This hidden ring screws a lotion pump to a glass bottle. Heights are from the glass rim.

- Glass thread: right-hand, 27.4 mm over the crest, 25 mm at the root, pitch 4.23 mm, 1.1 turns, ridge 2.4 mm wide. Its upper end is centred at −2.4 mm.
- The ring presses down on the pump's flange, 25.2 mm across, top face at +2.6 mm. A bead 16.5 mm across on the pump must pass through the ring.
- A fixed cap, 19 mm across, sits above, its lower edge at +4.7 mm. The ring turns freely beneath it.
- A steel collar covers the ring: 30.5 mm inside, its inner top face at +4.2 mm. It has 24 tabs, each 1.4 mm wide, bent in under the ring to 28.4 mm across, their tips at −10.8 mm. They must turn the ring.
- Tightening: 2 N·m, which pulls with about 450 N.
- The mould cannot unscrew a core. Make 200,000 a year.

The mould decides this part. A full thread would need an unscrewing core, or would have to stretch by 9% (from 25.5 to 27.8 mm) to strip off. So the thread is in six segments of 44 degrees, each under a window in the deck. Blades reach through the windows, and the PP moulding leaves a mould that opens straight. The price is 264 degrees of thread in place of a full turn.

The segments overlap the glass thread by 0.95 mm a side. Six bridges between the windows carry the pull. Each is about 3.0 mm wide and 1.6 mm thick, 29 mm² in all, so 450 N makes 16 MPa. The deck ends 0.5 mm below the cap and can turn.

Round the lower rim stand 24 teeth with square flanks. The notches between them are 2.4 mm wide, which gives the tabs 0.5 mm of room each side for scatter. At a radius of 14.5 mm, 2 N·m is 138 N, or about 6 N a tab if all share.

CAD program (CadQuery, mm):

```python
"""Closure. Threaded ring inside the collar, whose torque the teeth take. Origin: the middle of its top."""

import cadquery as cq
from math import radians, sin, tan

DRAFT_ANGLE = 0.5
DRAFT = tan(radians(DRAFT_ANGLE))
DECK = 1.6  # flange and decks, which carry the hand and the thread's pull
PLAY = 0.15  # running clearance a side
SHEET = 0.5  # drawn shells
RIM_Z = 138.5
NECK_E = 25
NECK_S = 1.2
NECK_THREAD_W = 2.4
PITCH, TURNS, FLANK = 25.4 / 6, 1.1, tan(radians(30))
CLOSURE_T, CLOSURE_E, CLOSURE_THREAD_W = 27.8, 25.5, 2
LUGS, LUG_ARC = 6, 44  # the closure's turn of thread is in segments, each under a window in its deck
WINDOW_D, WINDOW_ARC = 24.8, 46.5  # at the deck's top
COLLAR_H = 15.5
COLLAR_R = 2
ROLL_D, ROLL_R, ROLL_ANGLE = 28.4, 1.5, 65  # the collar's rim, rolled in under the closure
TABS = 24
NOTCH_W, TOOTH_D, TOOTH_UP = 2.4, 29.8, 0.15  # the closure's teeth stand between them, clear of the die
BARREL_D = 15.8
SNAP = 0.35
GASKET_SQUEEZED = 1
CLOSURE_D, CLOSURE_H = 30.4, COLLAR_H - 2 * SHEET
HOUSING_Z = RIM_Z + GASKET_SQUEEZED  # underside of the flange
CLOSURE_Z = HOUSING_Z + 2 * DECK  # top of the closure
COLLAR_Z = CLOSURE_Z + SHEET - COLLAR_H  # tips of the collar's tabs
THREAD_Z = RIM_Z - NECK_S - NECK_THREAD_W / 2 - TURNS * PITCH  # lower end of the glass thread


def section(*corners):
    """Half section to revolve, from corners (r, z) or (r, z, fillet)."""
    points = [c[:2] for c in corners]
    half = cq.Sketch().polygon(points + points[:1])
    for r, z, radius in (c for c in corners if len(c) == 3):
        half = half.vertices(cq.selectors.NearestToPointSelector((r, z, 0))).fillet(radius).reset()
    return cq.Workplane("XZ").placeSketch(half)


def roll_at(r, inset):
    """Height of the tabs' slope above their tips at a radius, set in from the outer face."""
    return (r - ROLL_D / 2) / tan(radians(ROLL_ANGLE)) + inset / sin(radians(ROLL_ANGLE))


def between_tabs(width, *corners):
    """A ring with these corners (r, z), less a radial lane of this width at each tab."""
    lanes = cq.Workplane("XY").polarArray(ROLL_D / 2, 0, 360, TABS).box(3 * ROLL_R, width, COLLAR_H)
    return section(*corners).revolve().cut(lanes)


def thread(root_d, crest_d, width, z, turns):
    """Right-hand ridge of the neck finish, rising from z and rooted a little in its wall."""
    depth = (crest_d - root_d) / 2
    root, crest = root_d / 2 - depth / 4, crest_d / 2
    foot, tip = width / 2 + abs(depth) / 4 * FLANK, width / 2 - abs(depth) * FLANK
    helix = cq.Wire.makeHelix(PITCH, turns * PITCH, root_d / 2, center=cq.Vector(0, 0, z))
    ridge = section((root, z + foot), (crest, z + tip, tip), (crest, z - tip, tip), (root, z - foot))
    return ridge.sweep(cq.Workplane(obj=helix), isFrenet=True)


def lug_places():
    """The middle of each segment of the closure's thread. Screwed tight, they bear on the glass thread's underside."""
    below = (NECK_THREAD_W + CLOSURE_THREAD_W - (CLOSURE_T - NECK_E) * FLANK) / 2
    turns = [TURNS / 2 + (i - (LUGS - 1) / 2) / LUGS for i in range(LUGS)]
    return [
        cq.Location(cq.Vector(0, 0, THREAD_Z - below - CLOSURE_Z + turn * PITCH), cq.Vector(0, 0, 1), 360 * turn)
        for turn in turns
    ]


def window(place):
    """The tapered opening from a segment of the thread up through the closure's deck."""
    root, lean, top = CLOSURE_T / 2, DRAFT * CLOSURE_H, -place.toTuple()[0][2]
    side = CLOSURE_D * tan(radians(WINDOW_ARC / 2))
    wedge = [(0, 0), (CLOSURE_D, -side), (CLOSURE_D, side)]
    # Moving the wedge outward as it goes down draws both of its flanks in
    shift = CLOSURE_H * tan(radians(2 * DRAFT_ANGLE)) / sin(radians(WINDOW_ARC / 2))
    room = (
        cq.Workplane("XY", origin=(0, 0, top))
        .polyline(wedge).close()
        .workplane(offset=-CLOSURE_H).center(shift, 0)
        .polyline(wedge).close()
        .loft(ruled=True)
    )
    ring = section((CLOSURE_E / 2, 0), (root + lean, 0), (root + 2 * lean, top), (WINDOW_D / 2, top)).revolve()
    room = room.intersect(ring.rotate((0, 0, 0), (0, 0, 1), 180))
    return room.val().moved(place)


outer, root, crest, hole = CLOSURE_D / 2, CLOSURE_T / 2, CLOSURE_E / 2, BARREL_D / 2 + SNAP + PLAY
lean, ribs, turn = DRAFT * CLOSURE_H, RIM_Z - CLOSURE_Z, LUG_ARC / 360
mouth, tooth, foot = root + lean / 2, TOOTH_D / 2, COLLAR_Z - CLOSURE_Z

# Beside the flange the wall is thicker; what the windows leave of that braces the bridges between them
closure = section(
    (hole, 0), (hole, -DECK), (crest, -DECK), (crest + lean / 2, ribs), (root - lean / 2, ribs),
    (mouth, foot + roll_at(mouth, SHEET)), (outer, foot + roll_at(outer, SHEET), ROLL_R - SHEET),
    (outer - 1.5 * lean, 0, COLLAR_R - SHEET),
).revolve()

lug = thread(CLOSURE_T, CLOSURE_E, CLOSURE_THREAD_W, -PITCH * turn / 2, turn)
lug = lug.rotate((0, 0, 0), (0, 0, 1), -LUG_ARC / 2)
for place in lug_places():
    closure = closure.cut(window(place)).union(lug.val().moved(place))

# Teeth with square flanks, chamfered to the slope of the tabs
chamfer_r = ROLL_D / 2 + TOOTH_UP * tan(radians(ROLL_ANGLE))
teeth = between_tabs(
    NOTCH_W, (mouth, TOOTH_UP), (chamfer_r, TOOTH_UP), (tooth, roll_at(tooth, 0)), (tooth, ROLL_R), (mouth, ROLL_R)
)
closure = closure.union(teeth.translate((0, 0, foot)))

result = closure
```
